The bracket is the frame of a desk-top hot-air engine. From the middle of its sole, the shaft's axis lies 40 mm up and 43 mm to one side, in two flanged bearings (8 mm outside, flange 9.2 mm) whose flanges seat on faces 8 mm apart. Two 55 mm wheels on the shaft leave 12 mm between their rims. At 40 mm up and 43 mm to the other side, two cylinder heads bear on parallel faces 11 mm apart. Air at 0.25 bar crosses between them through a 3 mm port, sealed by O-rings 6 mm across, and two M3 screws pass 5.5 mm above and below it. Two M4 screws, 18 mm apart, reach 6 mm up into the sole from a wooden base. The piston pulls and pushes with 4 N, 15.5 mm off the middle plane, and people lift the engine by this part with up to 13 N. One head runs near 70 °C. Yearly need: 10,000.

At 10,000 a year a zinc die casting pays for its die and gives this shape in one piece. It parts in the middle plane, with 1.5° of draft on both sides.

The form is a vee on a flared foot. Its arms are 4.5 mm thick and about 10 mm deep, well inside the 12 mm between the wheels. A sideways lift at the eye gives 13 N x 31 mm / 34 mm³ = 12 MPa where the arm leaves the thick root.

The eye is 18 mm across and 8 mm wide. One bore, reamed 7.99 mm right through, takes both bearings, so they line up. The port block is 11.5 x 19 mm and 11 mm wide. Its screw holes are only 3.1 mm, because the screws also align the heads.

A cored pocket between the base screws saves metal. Their threads are 9 mm deep for 6 mm of screw. Paint goes on last, with the fits masked.

CAD program (CadQuery, mm):

```python
"""Bracket."""

from math import cos, radians, tan
import cadquery as cq

BOLT_D = 4
BOLT_LEAD = 0.7
BOLT_PITCH = 18
AXIS_H = 40
SPAN = 43
SOLE_L, SOLE_W, FLARE_H, WAIST_L, WAIST_H = 37.5, 12, 9, 24.5, 10
VEE_W, VEE_H, VEE_HOLE_D, VEE_HOLE_FLOOR = 8, 14.5, 6.5, 9.5
ARM_W, ARM_ANGLE, ARM_STEP = 4.5, 36, 0.3
SHOULDER_X, SHOULDER_H, SHOULDER_TOP_X = 18, 19.5, 15  # where the thick root ends
BLOCK_L, BLOCK_W, BLOCK_H, BLOCK_R = 11.5, 11, 19, 2
EYE_D, EYE_W = 18, 8
DRAFT, CORE_DRAFT, CAST_R = 1.5, 2.5, 0.5
SEAM_W, SEAM_H = 0.3, 0.1  # the line that the die's parting leaves
POCKET_L, POCKET_W, POCKET_H = 10, 5.5, 7  # cored out of the sole
BOLT_THREAD, BOLT_DRILL = 9, 12
BEARING_D = 8
SEAT_D = BEARING_D - 0.01  # one reamed bore for both bearings, a light push fit
SCREW_PITCH, SCREW_HOLE = 11, 3.1  # close holes, so that the screws line up both cylinders on the bracket
PORT_D = 3
LEAD_IN = 0.2


def drill(d, depth):
    """A blind hole down from the origin, with the drill's point."""
    return (
        cq.Workplane("XZ")
        .polyline([(0, 0), (0, -depth - d / 2 / tan(radians(59))), (d / 2, -depth), (d / 2, 0)])
        .close()
        .revolve(360, (0, 0, 0), (0, 1, 0))
    )


def tapped(d, pitch, thread, depth):
    """A blind tapped hole down from the origin."""
    return drill(d - pitch, depth).union(cq.Workplane("XY").circle(d / 2).extrude(-thread))


def both_sides(points):
    """An outline from its right half."""
    corners = points + [(-x, z) for x, z in reversed(points) if x]
    return cq.Sketch().face(cq.Wire.makePolygon([cq.Vector(x, z) for x, z in corners], close=True))


def drafted(outline, width):
    """A slab that is drafted both ways from the parting, with rounded edges."""
    half = (
        cq.Workplane("XZ")
        .placeSketch(outline)
        .extrude(width / 2, taper=DRAFT)
        .faces("<Y")
        .edges()
        .fillet(CAST_R)
    )
    return half.union(half.mirror("XZ"))


def seam(outline):
    """The parting seam round an outline."""
    grown = outline.copy().wires().offset(SEAM_H).reset().clean()
    return cq.Workplane("XZ").placeSketch(grown).extrude(SEAM_W / 2, both=True)


def arm_joint(x_min, x_max, z_min, z_max):
    """Picks the edges where an arm runs into a thicker part, within those limits."""

    def picks(edge):
        c = edge.Center()
        return 0.1 < abs(c.y) < ARM_W / 2 + 0.1 and x_min < c.x < x_max and z_min < c.z < z_max

    return picks


def bracket_body():
    """The bracket's outside; the die parts at y = 0."""
    slope = tan(radians(ARM_ANGLE))
    top = lambda x: (x, VEE_H + x * slope)
    under = lambda x: (x, WAIST_H + (x - WAIST_L / 2) * slope)
    waist = under(WAIST_L / 2)

    # Flared foot and the thick root of the vee
    root = (
        both_sides([(SOLE_L - WAIST_L / 2, -WAIST_H), waist, under(SHOULDER_X), (SHOULDER_X, SHOULDER_H),
                    top(SHOULDER_TOP_X), top(0)])
        .vertices()
        .fillet(2 * CAST_R)
        .reset()
    )
    section = (
        both_sides([(SOLE_W / 2, 0), (VEE_W / 2, FLARE_H), (VEE_W / 2, AXIS_H)])
        .vertices(">>Y[1]")
        .fillet(4 * CAST_R)
        .reset()
    )
    half = cq.Workplane("XZ").placeSketch(root).extrude(SOLE_W, taper=DRAFT)
    flare = cq.Workplane("YZ").placeSketch(section).extrude(SOLE_L, both=True)
    body = half.union(half.mirror("XZ")).intersect(flare)
    body = (
        body.edges()
        .filter(lambda e: abs(e.Center().y) > VEE_W / 2 - CAST_R and e.BoundingBox().zlen > 0.01)
        .fillet(CAST_R)
    )

    # Thin arms, port block and bearing eye
    step = ARM_STEP / cos(radians(ARM_ANGLE))
    arms = both_sides([(WAIST_L / 2, WAIST_H + step), (SPAN, under(SPAN)[1] + step),
                       (SPAN, top(SPAN)[1] - step), (0, VEE_H - step)])
    body = body.union(drafted(arms, ARM_W))

    block = (
        cq.Sketch()
        .push([(SPAN, AXIS_H)])
        .rect(BLOCK_L, BLOCK_H)
        .reset()
        .vertices()
        .fillet(BLOCK_R)
        .reset()
    )
    body = body.union(drafted(block, BLOCK_W))
    body = (
        body.edges()
        .filter(arm_joint(SPAN - BLOCK_L / 2 - 0.1, SPAN, AXIS_H - BLOCK_H / 2 - 0.1, AXIS_H + BLOCK_H / 4))
        .fillet(CAST_R)
    )

    eye = cq.Sketch().push([(-SPAN, AXIS_H)]).circle(EYE_D / 2).reset()
    body = body.union(drafted(eye, EYE_W))
    body = (
        body.edges()
        .filter(arm_joint(-SPAN, -SPAN + EYE_D / 2 + 0.1, AXIS_H - EYE_D / 2 - 0.1, AXIS_H - CAST_R))
        .fillet(CAST_R)
    )

    # Parting seam, all round but for the sole
    eye_seam = (
        cq.Workplane("XZ")
        .center(-SPAN, AXIS_H)
        .circle(EYE_D / 2 + SEAM_H)
        .extrude(SEAM_W / 2, both=True)
    )
    line = seam(root).union(seam(arms)).union(seam(block)).union(eye_seam)
    below = cq.Workplane("XY", origin=(0, 0, -2 * WAIST_H)).rect(4 * SOLE_L, SOLE_W).extrude(2 * WAIST_H)
    return body.union(line.cut(below))


def bracket_cores():
    """The cored hollows: the hole in the vee and the pocket in the sole."""
    vee = (
        cq.Workplane("XY", origin=(0, 0, VEE_HOLE_FLOOR))
        .circle(VEE_HOLE_D / 2 - (VEE_H - VEE_HOLE_FLOOR) * tan(radians(CORE_DRAFT)))
        .extrude(VEE_H, taper=-CORE_DRAFT)
        .faces("<Z")
        .edges()
        .fillet(CAST_R)
    )
    sole = (
        cq.Workplane("XY")
        .slot2D(POCKET_L, POCKET_W)
        .extrude(POCKET_H, taper=CORE_DRAFT)
        .faces(">Z")
        .edges()
        .fillet(CAST_R)
    )
    return vee, sole


def cross_holes(d, points):
    """Holes right through the bracket, along y."""
    return cq.Workplane("XZ", origin=(0, SOLE_W, 0)).pushPoints(points).circle(d / 2).extrude(2 * SOLE_W)


bracket = bracket_body()
for core in bracket_cores():
    bracket = bracket.cut(core)

bracket = bracket.cut(cross_holes(SEAT_D, [(-SPAN, AXIS_H)]))
bracket = (
    bracket.edges("%CIRCLE")
    .filter(lambda e: abs(2 * e.radius() - SEAT_D) < 1e-4)
    .chamfer(LEAD_IN)
)

bracket = bracket.cut(cross_holes(PORT_D, [(SPAN, AXIS_H)]))
bracket = bracket.cut(
    cross_holes(SCREW_HOLE, [(SPAN, AXIS_H - SCREW_PITCH / 2), (SPAN, AXIS_H + SCREW_PITCH / 2)])
)

bolt_hole = tapped(BOLT_D, BOLT_LEAD, BOLT_THREAD, BOLT_DRILL).rotate((0, 0, 0), (1, 0, 0), 180)
for x in (-BOLT_PITCH / 2, BOLT_PITCH / 2):
    bracket = bracket.cut(bolt_hole.translate((x, 0, 0)))

result = bracket
```
